Two 40 mm square Peltier modules, at x ±27.5 mm from a common centre, heat and cool a shaken tube plate, and this part exchanges their heat with air that a fan draws from front to rear; we need 2,000 a year. It stands on two rails, 8 mm wide at x ±49 with M4 threads at y ±37, and takes the plate's M3 screws at (±27.5, ±25), its 4 mm dowel at (0, 12), a 6 mm sensor at (19, −27), a 20 × 7.5 × 4 mm cut-out at (0, 26) and a 7 mm lead bush at (0, −14), whose leads run forward underneath, sleeved to 8 mm. Below the rails' tops 26.5 mm are free, including a 0.5 mm film that closes the air path, a duct stands 58 mm behind the centre, plate and block push sideways with 66 N, and about 0.35 K/W is the aim, still to be tested.

Air runs straight from front to rear, so the section can be constant and the sink is a sawn length of 6063 extrusion. Only its top and holes are machined.

Sixteen fins of 25 mm, 106 mm long, give 16 × 2 × 25 × 106 = 85,000 mm² of surface. With the film they leave 1 mm of the free height. They taper from 2 to 1.4 mm at 5 mm pitch, which keeps gaps of at least 3 mm open for air. The middle fin is left out, so that the lead sleeve has its own channel.

The floor is 6 mm thick. That gives the M3 screws two diameters of thread, and they come out between fins. It also takes the sensor's bore, which is 5 mm deep.

Each module lies in a nest 40.4 mm square and 0.5 mm deep. Round reliefs at the nests' corners let the square modules seat after a round cutter. The dowel is pressed into a 3.98 mm hole and carries the sideways push past the brittle modules. The rail screws are countersunk, which leaves the top flat.

The model, in CadQuery:

```python
"""Heat sink."""

import cadquery as cq

CHEEK_X = 49
SINK_W, SINK_L, SINK_T, FIN_H, FIN_ROOT, FIN_TIP, FIN_PITCH = 112, 106, 6, 25, 2, 1.4, 5
FINS = [FIN_PITCH * i for i in range(-8, 9) if i]
SINK_PITCH, LEAD_HOLE, LEAD_HOLE_D = (2 * CHEEK_X, 74), (0, -14), 7
MODULE_X = 27.5
NEST = 40.4
NEST_DEPTH = 0.5
NEST_RELIEF = 5
MODULES = [(-MODULE_X, 0), (MODULE_X, 0)]
STACK_PITCH = (2 * MODULE_X, 50)
DOWEL = (0, 12)
DOWEL_D = 4
CUTOUT_Y = -26
CUTOUT_POCKET = (27, 9, 3.5)
CUTOUT_T = 4
SENSOR_D = 6
SINK_SENSOR, SINK_SENSOR_DEPTH = (19, -27), 5
CLEAR = {3: 3.4, 4: 4.5, 5: 5.5}
PRESS = 0.02
COUNTERSINK = 9  # ISO 10642 M4


def corners(pitch):
    return [(i * pitch[0] / 2, j * pitch[1] / 2) for i, j in ((-1, -1), (1, -1), (1, 1), (-1, 1))]


NEST_CORNERS = corners((NEST - 2, NEST - 2))


def sink_section():
    fin = [(-FIN_ROOT / 2, 0), (-FIN_TIP / 2, -FIN_H), (FIN_TIP / 2, -FIN_H), (FIN_ROOT / 2, 0)]
    x, top = SINK_W / 2, SINK_T
    return [(x, 0), (x, top), (-x, top), (-x, 0), *[(at + u, v) for at in FINS for u, v in fin]]


sink = cq.Workplane("XZ").polyline(sink_section()).close().extrude(SINK_L / 2, both=True)

for d, places in ((3, corners(STACK_PITCH)), (LEAD_HOLE_D, [LEAD_HOLE]), (DOWEL_D - PRESS, [DOWEL])):
    sink = sink.cut(cq.Workplane("XY").pushPoints(places).circle(d / 2).extrude(SINK_T))

sink = (
    sink.faces(">Z")
    .workplane(origin=(0, 0, 0))
    .pushPoints(corners(SINK_PITCH))
    .cskHole(CLEAR[4], COUNTERSINK, 90)
)

top = cq.Workplane("XY", origin=(0, 0, SINK_T))
nests = top.pushPoints(MODULES).rect(NEST, NEST).extrude(-NEST_DEPTH)
reliefs = (
    top.pushPoints([(mx + x, my + y) for mx, my in MODULES for x, y in NEST_CORNERS])
    .circle(NEST_RELIEF / 2)
    .extrude(-NEST_DEPTH)
)
sensor = top.pushPoints([SINK_SENSOR]).circle(SENSOR_D / 2).extrude(-SINK_SENSOR_DEPTH)

pocket_w, pocket_l, pocket_r = CUTOUT_POCKET
pocket = (
    top.pushPoints([(0, -CUTOUT_Y)])
    .rect(pocket_w, pocket_l)
    .extrude(-CUTOUT_T)
    .edges("|Z")
    .fillet(pocket_r)
)

result = sink.cut(nests).cut(reliefs).cut(sensor).cut(pocket)
```
